A robot's cocktail shaker has a steel lid that a small gear motor swings open, and this part joins the motor's shaft to the lid. From the shaft's axis, the lid's centre lies 62 mm out and its top face 8.5 mm down; the lid is 90 mm across, and a rubber gasket over its edge stands 1 mm above that face from 14 to 18.5 mm out, and must come off for washing. The shaft is 8 mm thick with two flats 6 mm apart over its last 5.7 mm, an M4 screw in its end holds the part on, the motor gives up to 1.5 N m, and everything is rinsed with drinks and water; the need is 24 a year.

Drink and wash water reach this lever every day, so it is stainless 304, like the lid to which it is welded.

A flat piece 6 mm thick does the whole job. It stands 0.3 mm proud of the shaft's end, so the M4 screw clamps the lever and not the shaft. A hole of 8.1 mm with flats 6.1 mm apart takes the torque without a key, in a hub 18 mm across.

The lower edge first runs 6 mm below the axis, 1.5 mm above the gasket, and comes down onto the lid only at 24 mm. The gasket can thus be pulled off under it. From there to 80 mm out, 56 mm of edge lie on the lid for the weld, past its centre.

The upper edge tapers toward the tip. At the end of the bridge the lever is still 11 mm high: 1,500 N mm / 120 mm³ = 13 MPa at most.

The laser cuts all of it, shaft hole included, and tumbling takes off the burrs.

CAD program (CadQuery, mm):

```python
"""Lid lever. About its pivot, as it lies with the lid shut. It sits on the flats of the motor's shaft, and bridges the gasket."""

import cadquery as cq

UPRIGHT = (80, 96)
TOOL_FOOT = (-44, -32)
SHAKER_X = 150
SHAKER_HIGH = 141
SHAKER_FOOT = 10
SHAKER_Z = TOOL_FOOT[1] + SHAKER_FOOT
LID_PIVOT, LID_THICK, LID_GAP, LEVER = (sum(UPRIGHT) / 2, 133), 3, 2.5, 6
PIVOT_D = 8
PIVOT_FLATS = 6
LID_Z = SHAKER_Z + SHAKER_HIGH + LID_GAP


def double_flat(d, across, height):
    """A circle with flats toward +y and -y."""
    flats = cq.Workplane("XY").rect(d + 2, across).extrude(height)
    return cq.Workplane("XY").circle(d / 2).extrude(height).intersect(flats)


foot, reach = LID_Z + LID_THICK - LID_PIVOT[1], SHAKER_X - LID_PIVOT[0]
lever = (
    cq.Workplane("XY")
    .polyline([(0, foot + 2.5), (21, foot + 2.5), (24, foot), (reach + 18, foot), (reach + 12, foot + 7), (0, 7.5)])
    .close()
    .extrude(LEVER)
    .union(cq.Workplane("XY").circle(9).extrude(LEVER))
    .cut(double_flat(PIVOT_D + 0.1, PIVOT_FLATS + 0.1, LEVER))
)

result = lever
```
